An insulating base holds six live jaws in a 600 V, 200 A meter box. Origin: meter centre on the back wall; x right, y up, z out (mm).

- Wall: M5 studs at x ±90, y ±73.
- Jaws: rows y ±36; faces at x -35.15, -12.45 and 35.15, opening left, right, right. Plates 3 thick, undersides at z 25.5. M4 threads sit 10.5 to the open side, 1.5 inward and 18 outward of the row. Lug bolt heads, 18 across and 7.3 deep, hang below, 16 to the open side and 43.5 outward. Jaws are set on a dummy meter.
- Lever axis: y 0, z 58.5, borne elsewhere. Rotors at x -54.65, 7.05 and 54.65 are 8 thick, with a 17 mm sleeve to their jaws' open side and a 19 mm sleeve to the other. They need stopping lengthwise against a 50 N spring, 3.5 long as fitted, round the 19 mm sleeve, and swing blades of 37.9 mm radius.
- A hand works the handle at x 112, beside the lower right lug.
- 25 N m per lug; warm; 20,000 yearly.

Hot copper under tight screws rules out plastics that creep, so the block is BMC, a glass-filled thermoset, compression moulded. Everything draws straight out, and the walls have 1 degree of draft.

The deck is 7 mm thick on walls of about 4.5 mm, and its underside is cored into three rooms, one for each phase. Each jaw's plate lies in a recess 1.2 mm deep with 0.2 mm of play, which helps to take the lug's torque. The screw holes are 5.5 mm for M4, so the jaws can settle on the dummy meter before they are tightened. Holes about 20 mm across clear the lug bolts, and slots let the blade tips swing into the deck.

Barriers 4.8 mm thick at the foot rise between the phases to 86.5 mm above the wall. Cradles stop each rotor lengthwise and seat its spring. They clear the sleeves by at least 0.8 mm, so they do not fight the lever's own bearings. A ribbed guard stands between the handle and the nearest lug.

CAD program (FreeCAD, mm):

```python
"""Block. Here z = 0 is the outer face of the 1.5 mm back wall, so each z is 1.5 more than in the brief; the block stands on z = 1.5."""

import math

import FreeCAD as App
import Part
from FreeCAD import Vector

SHEET = 1.5
BLADE_T, OUTER_X, MIDDLE_X, ROW_Y = 2.4, 36.5, 11.1, 36  # ANSI C12.10 form 16S meter: blades 19 x 2.4 that reach 35 behind its rim
SET_BACK = 0.15  # of a fixed face from its blade; the jaw's root bends, about 150 N/mm, so the shut jaw follows the blade
POLES = [(x - side * (BLADE_T / 2 + SET_BACK), side) for x, side in ((-OUTER_X, -1), (-MIDDLE_X, 1), (OUTER_X, 1))]  # fixed face, open side
PLATE_Z = 30
PLATE_T = 3
PLATE_R = 2.4
PLATE_SCREWS = [(10.5, -1.5), (10.5, 18)]
JAW_W = 24
FACE_Y = JAW_W / 2 - PLATE_R
TAB_X = 21
TAB_Y = (-13, 20)
LUG_X = 16
LUG_Y = 43.5
LUG_W = 29
LUG_L = 30
HEEL_W = 2
PAD = LUG_W / 2 - HEEL_W - 0.2
SHAFT_Z = 60
BYPASS_T = 3
ROTOR_X = TAB_X - BYPASS_T / 2
ROTOR_T = 8
SLEEVES = [(1, 17, 12), (-1, 19, 14)]
WAVE_L = 3.5
CRADLE_T, CRADLE_L, CRADLE_Z, CRADLE_PLAY, FLOAT = 4.6, 32, SHAFT_Z + 8, 0.8, 0.2  # the blades follow their tabs
BLOCK_W, BLOCK_L, BLOCK_WALL, DECK_T, RECESS = 142, 200, 4, 7, 1.2
DECK_Z = PLATE_Z - PLATE_T + RECESS
EARS, EAR_T = [(x, y) for x in (-90, 90) for y in (-73, 73)], 7
EAR_HOLE, RECESS_PLAY = 6.6, 0.2  # the jaws are screwed down on a dummy meter
BARRIER_X, BARRIER_Z = (-25, 25), 88
GUARD_AT, GUARD_L = (78.5, -81), 38  # between the handle and the nearest lug


def rounded(*corners):
    """Polygon from corners (x, y) or (x, y, radius)."""
    points = [Vector(c[0], c[1], 0) for c in corners]
    runs = []  # start, end and arc of each corner
    for i, corner in enumerate(corners):
        p = points[i]
        if len(corner) == 2:
            runs.append((p, p, None))
            continue
        r = corner[2]
        a = (points[i - 1] - p).normalize()
        b = (points[(i + 1) % len(points)] - p).normalize()
        half = a.getAngle(b) / 2
        start, end = p + a * (r / math.tan(half)), p + b * (r / math.tan(half))
        middle = p + (a + b).normalize() * (r / math.sin(half) - r)
        runs.append((start, end, Part.Arc(start, middle, end).toShape()))
    edges = []
    for i, (_, end, arc) in enumerate(runs):
        if arc:
            edges.append(arc)
        edges.append(Part.LineSegment(end, runs[(i + 1) % len(runs)][0]).toShape())
    return Part.Wire(edges)


def mirrored(half):
    """Both halves of a run of corners that is symmetric about x = 0."""
    return [*half, *[(-x, *rest) for x, *rest in reversed(half)]]


def handed(hand, *corners):
    return rounded(*[(x, hand * y, *r) for x, y, *r in corners[::hand]])


def rectangle(x, y, w, l, *r):
    """Rectangle about (x, y), with corner radius r if given."""
    return rounded(*[(x + i * w / 2, y + j * l / 2, *r) for i, j in ((-1, -1), (1, -1), (1, 1), (-1, 1))])


def slot(x, y, w, l):
    """Slot along x about (x, y), w long over its round ends."""
    r = l / 2
    left, right = x - w / 2 + r, x + w / 2 - r
    return Part.Wire([
        Part.LineSegment(Vector(left, y - r, 0), Vector(right, y - r, 0)).toShape(),
        Part.Arc(Vector(right, y - r, 0), Vector(right + r, y, 0), Vector(right, y + r, 0)).toShape(),
        Part.LineSegment(Vector(right, y + r, 0), Vector(left, y + r, 0)).toShape(),
        Part.Arc(Vector(left, y + r, 0), Vector(left - r, y, 0), Vector(left, y - r, 0)).toShape(),
    ])


def tapered(outline, z, height, x, y, w, l, *r):
    """Outline extruded from z by height, with 1 degree of draft."""
    inset = abs(height) * math.tan(math.radians(1))
    base = outline(x, y, w, l, *r)
    end = outline(x, y, w - 2 * inset, l - 2 * inset, *[radius - inset for radius in r])
    base.translate(Vector(0, 0, z))
    end.translate(Vector(0, 0, z + height))
    return Part.makeLoft([base, end], True, True)


def plate_plan(hand, face=-PLATE_T, tab=TAB_X + PLATE_T):
    """A jaw's foot and terminal plate seen from the front, between x = face and x = tab; hand is the way to its lug."""
    root, back, relief, end, y1 = TAB_X - PLATE_R - 0.5, -1, FACE_Y + 3.2, LUG_Y + LUG_L / 2, TAB_Y[1]
    return handed(hand, (face, -FACE_Y), (tab, -FACE_Y), (tab, y1), (root, y1), (root, y1 + 3.5, 1.5),
                  (LUG_X + PAD, y1 + 3.5, 2), (LUG_X + PAD, end, 2), (back, end, 2), (back, relief, 1.5), (PLATE_R + 0.5, relief, 1.5), (PLATE_R + 0.5, FACE_Y), (face, FACE_Y))


ROTORS = [(face + side * ROTOR_X, side) for face, side in POLES]
JAWS = [(App.Placement(Vector(face, row * ROW_Y, PLATE_Z), App.Rotation(Vector(0, 0, 1), 90 - 90 * side)), row * side)
        for row in (1, -1) for face, side in POLES]  # place, hand
PLATE_SCREW_AT = [at.multVec(Vector(x, hand * y, 0)) for at, hand in JAWS for x, y in PLATE_SCREWS]


def block_hollow():
    """The cored underside: a room for each phase."""
    edges = [BLOCK_WALL / 2 + 0.5 - BLOCK_W / 2, *BARRIER_X, BLOCK_W / 2 - BLOCK_WALL / 2 - 0.5]
    return [tapered(rectangle, SHEET, DECK_Z - DECK_T - SHEET, (left + right) / 2, 0,
                    right - left - BLOCK_WALL, BLOCK_L - 2 * BLOCK_WALL - 1, 2)
            for left, right in zip(edges, edges[1:])]


block = tapered(rectangle, SHEET, DECK_Z - SHEET, 0, 0, BLOCK_W, BLOCK_L, 6)
ears = [tapered(slot, SHEET, EAR_T, 0.9 * x, y, 0.2 * abs(x) + 18, 18) for x, y in EARS]
block = block.multiFuse(ears).removeSplitter()
block = block.cut(block_hollow())

# barriers between the phases
added = [tapered(rectangle, DECK_Z, BARRIER_Z - DECK_Z, x, y, 4.8, 91, 1.5) for x in BARRIER_X for y in (-53, 53)]

# hand guard, on two ribs
added.append(tapered(rectangle, SHEET, BARRIER_Z - SHEET, *GUARD_AT, 5.4, GUARD_L, 2))
rib_l = GUARD_AT[0] - BLOCK_W / 2 + 2
for y in (-10, 10):
    added.append(tapered(rectangle, SHEET, DECK_Z - SHEET, GUARD_AT[0] - rib_l / 2, GUARD_AT[1] + y, rib_l, BLOCK_WALL + 1))

notches = []
for x, side in ROTORS:  # cradles: one stops the rotor, the other seats its spring
    for (way, d, _), gap in zip(SLEEVES, (FLOAT, WAVE_L - 0.3)):
        middle, r = x + side * way * (gap + (ROTOR_T + CRADLE_T) / 2), d / 2 + CRADLE_PLAY
        added.append(tapered(rectangle, DECK_Z, CRADLE_Z - DECK_Z, middle, 0, CRADLE_T, CRADLE_L, 1))
        notch = Part.Face(rounded(*mirrored([(r, -r, r), (r + 0.4, r)])))
        notch = notch.translated(Vector(0, 0, -CRADLE_T / 2)).extrude(Vector(0, 0, CRADLE_T))
        # x of the profile runs along y, its y along z
        place = App.Placement(Vector(middle, 0, SHAFT_Z), App.Rotation(Vector(1, 1, 1), 120))
        notches.append(notch.transformed(place.toMatrix()))
block = block.multiFuse(added).removeSplitter()
block = block.cut(notches)

recesses = []  # recesses that locate the jaws
for at, hand in JAWS:
    plan = Part.Face(plate_plan(hand)).makeOffset2D(RECESS_PLAY)
    recess = plan.translated(Vector(0, 0, DECK_Z - PLATE_Z)).extrude(Vector(0, 0, -RECESS))
    recesses.append(recess.transformed(at.toMatrix()))
block = block.cut(recesses)

# room for the lug's bolt
block = block.cut([Part.makeCone(9.8, 10, 10, at.multVec(Vector(LUG_X, hand * LUG_Y, -10))) for at, hand in JAWS])

# the blades swing through the deck
block = block.cut([tapered(rectangle, DECK_Z, -DECK_T, x, -4, 6, 35.5, 1) for x, _ in ROTORS])

holes = [Part.makeCylinder(2.75, BARRIER_Z, Vector(p.x, p.y, 0)) for p in PLATE_SCREW_AT]
holes += [Part.makeCylinder(EAR_HOLE / 2, BARRIER_Z, Vector(x, y, 0)) for x, y in EARS]
block = block.cut(holes)

result = block.removeSplitter()
Part.show(result)
```
